A cable bracket has to stand clear above a welding head's housing. Design the support between them.

The housing offers a flat face with two M5 threads, 22 mm apart. The bracket is 4 mm plate with matching holes, and may be mounted in either of two directions. From its underside hangs a clip that takes 27 mm of height with the 22 mm torch cable in it. In one of the two directions that cable crosses the housing's lid, which is 13 mm higher than the flat face, and must not rub on it.

The cable can snag with 100 N, about 58 mm to the side of the support, in any direction. The bracket must not swing round when this happens. It is exposed to rain and spatter. 100 needed a year.

Clip and lid add up to 27 + 13 = 40 mm, so the post is 46 mm high and leaves 6 mm under the clip.

A snag twists it with 100 × 58 = 5.8 N m. On a single bolt only friction under one head would resist. Two bolts 22 mm apart share it as about 260 N each, which their clamping friction holds. Even if that slips, they stop the swing after the few degrees that the play in their holes allows. Both bolts run right through bracket and post into the housing, so the post needs no threads, only two 5.5 mm holes.

The section is a 14 mm wide bar with round ends, 36 mm long overall. That leaves more than 4 mm of wall round each hole and a broad foot. It is drilled and milled on end from 6061, then faced to length so both ends are parallel.

The part in CadQuery (millimetres):

```python
"""Anchor post."""

import cadquery as cq

CLEAR = {3: 3.4, 4: 4.5, 5: 5.5, 6: 6.6}
POST_D = 14
POST_SPAN = 22
POST_H = 46

result = (
    cq.Workplane("XY")
    .slot2D(POST_SPAN + POST_D, POST_D)
    .extrude(POST_H)
    .faces(">Z")
    .workplane()
    .pushPoints([(s * POST_SPAN / 2, 0) for s in (-1, 1)])
    .hole(CLEAR[5])
)
```
